Sheets in a binder hang on this half of each ring. Measure from the mechanism's centre line on the back cover, x away from the spine and z up, with the rings shut.

- Foot: in a 1.3 mm plate at x = 5.7, z = 1.7, in an oblong hole of 3.8 x 3.1 mm. The plate slopes 7.5° down toward the middle and swings 16.5° outward to open.
- Housing: a slot from x = 3.6 to 8.8, about 4.5 mm up; its shoulder then falls to z = 2.2 at x = 10.
- Tip: meets the other half's end face at x = 0, z = 36.5. That face has a 90° socket, 2.4 mm at the mouth, with a 1.5 mm bore, 1 mm deep.
- Paper: a 21 mm stack with 6 mm holes, 12 mm from the edge. The edge must stay inside the opposite bow, whose inner face is at x = −13.
- A sprung clip of 1.5 mm wire slides on this half above the paper, and grips 3 mm round wire.

A finger pulls with up to 35 N at z = 25. Four per binder, 2,000,000 a year.

Clip and paper both want a straight, upright leg, so most of this half is one. It is hard-drawn low-carbon wire, 3 mm thick and nickel plated; the pull bends it to about 290 MPa at the foot.

The foot lies under the housing. From there, two opposite bends of 3 mm radius carry the wire out over the shoulder to x = 10.5. There the leg runs straight from z = 9.1 to 33.5. Holes slip onto the lower bend, so about 25 mm of paper fits under the clip. The paper's edge ends near x = −1.5, well inside the bow.

A third bend leads to the tip, where a 0.9 mm chamfer forms a cone that enters the socket by 0.6 mm. The foot is swaged to fill the oblong hole, with a collar above and a head below. One wire former makes all the bends.

CAD program (CadQuery, mm):

```python
"""Straight ring half. The solid's origin is in the middle of the plate's hole, with z square to the plate and x toward the mechanism's centre line."""

from math import acos, copysign, cos, degrees, radians, sin
import cadquery as cq

HOUSING_W = 20
STRIP = 0.35
RIM_R = 0.8
RIM_Z = 2.2
PLATE = 1.3
TILT = 7.5
PRELOAD = 0.15  # with the rings closed, each rim is sprung outward by this from where it is drawn
FOOT_HOLE, FOOT_KEY, FOOT_OFFSET = 3.1, 3.8, 3.5  # oblong, so that the swaged foot can't turn; from the pivot
WIRE = 3
LEG_X = 10.5  # the straight leg, which takes a stack of 25 under the clip
RING_Z = 36.5  # the tips meet over the mechanism's centre line, along the line on which they close
FOOT, KNEE_R = 1.1, 3  # the bends out of the housing and at the top of the leg
TIP_CONE = 0.9
SOCKET_MOUTH = 2.4
COLLAR_D, COLLAR_H, SWAGE_D, SWAGE_H = 4.2, 0.4, 4.6, 0.5
RIM_X = HOUSING_W / 2 - STRIP - RIM_R
EDGE_R = PLATE / 2
PIVOT_X = RIM_X + RIM_R + PRELOAD - EDGE_R  # centre of a plate's outer edge


def polar(length, angle):
    return cq.Vector(length * cos(radians(angle)), length * sin(radians(angle)))


FOOT_AT = cq.Vector(PIVOT_X, RIM_Z) + polar(FOOT_OFFSET, 180 + TILT)
KNEE_AT = FOOT_AT + polar(FOOT, 90 + TILT) + polar(KNEE_R, TILT)  # centre of the straight half's first bend
CRANK = degrees(acos((KNEE_AT.x + KNEE_R - LEG_X) / (2 * KNEE_R)))
LEG_Z, HOOK_Z = KNEE_AT.y + 2 * KNEE_R * sin(radians(CRANK)), RING_Z - KNEE_R  # the ends of the straight leg
ENTRY = TIP_CONE - (WIRE - SOCKET_MOUTH) / 2  # of the cone into the socket


def straight_moves():
    return [FOOT, (TILT + CRANK, KNEE_R), (-CRANK, KNEE_R), HOOK_Z - LEG_Z, (-90, KNEE_R), LEG_X - KNEE_R + ENTRY]


def ring_path(moves):
    path = cq.Workplane("XZ").moveTo(0, 0)
    at, heading = cq.Vector(0, 0), 90
    for move in moves:
        if isinstance(move, tuple):
            angle, radius = move
            side = copysign(90, angle)
            centre = at + polar(radius, heading + side)
            middle = centre + polar(radius, heading - side + angle / 2)
            at = centre + polar(radius, heading - side + angle)
            path = path.threePointArc((middle.x, middle.y), (at.x, at.y))
            heading += angle
        else:
            at = at + polar(move, heading)
            path = path.lineTo(at.x, at.y)
    return path


def ring_half(moves):
    """The bent wire. Its foot is swaged: it fills the oblong hole, with a collar above the plate and a head below."""
    path = ring_path(moves)
    tip = path.val().endPoint()
    key = cq.Workplane("XY").slot2D(FOOT_KEY, FOOT_HOLE, 90).extrude(PLATE / 2, both=True)
    collar = cq.Workplane("XY", origin=(0, 0, PLATE / 2)).circle(COLLAR_D / 2).extrude(COLLAR_H)
    swage = cq.Workplane("XY", origin=(0, 0, -PLATE / 2)).circle(SWAGE_D / 2).extrude(-SWAGE_H)
    half = (
        cq.Workplane("XY")
        .circle(WIRE / 2)
        .sweep(path)
        .union(key)
        .union(collar)
        .union(swage)
        .faces("<Z")
        .edges()
        .fillet(SWAGE_H / 2)
    )
    return half, tip


wire, tip = ring_half(straight_moves())

result = wire.faces(cq.selectors.NearestToPointSelector(tip.toTuple())).edges().chamfer(TIP_CONE)
```
